This is the floor contact of a camera slider's leg, needed 1,800 times a year. It is carried by an M6 hexagon bolt, 10 mm across flats, with a 4 mm high head at the lower end; the user turns the foot by hand to level the slider. Measured from the underside of the bolt's head, the lower face of a lock nut may come down to 17 mm up the shank. When the leg folds, the bolt's axis swings past a metal face 14.75 mm to the side. The foot carries 65 N at up to 25° from upright, and must grip smooth tables.

Because the leg leans by up to 25°, the contact face should look the same from every direction: a ball, centred on the underside of the bolt's head. At 22 mm diameter it clears the passing metal face by 3.75 mm.

Natural rubber grips a smooth table and is moulded straight round the bolt. The head then sits inside the ball with 7 mm of rubber below it. Its hexagon passes the user's twist into the bolt, and its underside keeps the rubber from pulling off, so the hold doesn't rest on the bond alone.

Above the ball, a 12 mm neck ends square at 13 mm, 4 mm short of the nut's lowest place. It gives the mould a flat end to close on round the shank, with 3 mm of rubber there instead of a thin lip. The mould parts along the bolt, so the ball has no undercut.

The model, in FreeCAD:

```python
"""Ball foot."""

from math import cos, radians, sin, sqrt

import FreeCAD as App
import Part
from FreeCAD import Vector

BALL_D, BALL_NECK, BALL_TOP = 22, 12, 13
FOOT_BOLT = 40


def polar(r, angle, about=(0, 0)):
    return about[0] + r * cos(radians(angle)), about[1] + r * sin(radians(angle))


def hexagon(across, z):
    corners = [Vector(*polar(across / sqrt(3), 60 * k), z) for k in range(6)]
    return Part.Face(Part.makePolygon(corners + corners[:1]))


def solid_ball():
    neck = Part.makeCylinder(BALL_NECK / 2, BALL_TOP)
    return Part.makeSphere(BALL_D / 2).fuse(neck)


def make_foot_bolt():
    """The bolt with its head down, from z = -4 to 0, and its shank up."""
    head = hexagon(10, -4).extrude(Vector(0, 0, 4))
    blank = Part.makeCone(5, 5.8, 0.62, Vector(0, 0, -4)).multiFuse([
        Part.makeCylinder(5.8, 2.76, Vector(0, 0, -3.38)),
        Part.makeCone(5.8, 5, 0.62, Vector(0, 0, -0.62)),
    ])
    # Seam at the middle of a flat, so that it splits no corner chamfer
    blank.rotate(Vector(0, 0, 0), Vector(0, 0, 1), 30)
    shank = Part.makeCylinder(6 / 2, FOOT_BOLT)
    return head.common(blank).fuse(shank)


ball, bolt = solid_ball(), make_foot_bolt()
foot = ball.cut(bolt)

result = foot
Part.show(result)
```
